Along the front of a stainless pull-out shelf runs a low rail of 6 mm stainless wire, 460 mm long between its bent-down ends, that keeps trays from sliding off when the cart brakes; it needs a support in the middle. Measured from the shelf's top face, the rail's underside is 19 mm up, and the shelf's front flange, to whose outer face the rail's ends are welded, reaches 28 mm down. A 25 kg load braking at 2.8 m/s² pushes forward with 70 N, there are 50 mm from this flange to the closed doors, everything is wiped with disinfectant, and 400 supports are needed a year.

At worst the support takes all 70 N by itself at the rail's height, 22 mm above the shelf: 1.5 N m. A 6 mm round bar has a section modulus of 21 mm³, so it sees 73 MPa, about a third of what 304 yields at.

I therefore cut it straight from 6 mm stainless wire. The same metal and thickness as the rail weld well to it, lie flush with it in front of the flange, and can be passivated together with the shelf.

It is 43 mm long. The top 19 mm reach up to the rail's underside, where the end is welded. The lower 24 mm lie along the flange, which gives a long weld and stops 4 mm above the flange's edge. The top end is a plain saw cut, which suits it, since it is welded. Below, only the wire's side lies against the flange: the lower end's face stays open, and the sharp rim of a plain cut could cut a hand that wipes the shelf's front. The lower end therefore has a 0.5 mm chamfer all round. The rail's own two ends stop at the same height, and I ask its designer for the same 0.5 mm chamfer on them.

CAD program (FreeCAD, mm):

```python
"""Guard post."""

import FreeCAD as App
import Part
from FreeCAD import Vector

GUARD_D = 6
GUARD_H = 22
GUARD_FOOT = 24

GUARD_POST_TOP = GUARD_H - GUARD_D / 2
CHAMFER = 0.5

# the lower end stays open, where hands wipe
foot = Part.makeCone(GUARD_D / 2 - CHAMFER, GUARD_D / 2, CHAMFER, Vector(0, 0, -GUARD_FOOT))
post = Part.makeCylinder(
    GUARD_D / 2,
    GUARD_FOOT + GUARD_POST_TOP - CHAMFER,
    Vector(0, 0, -GUARD_FOOT + CHAMFER),
)

result = post.fuse(foot).removeSplitter()
Part.show(result)
```
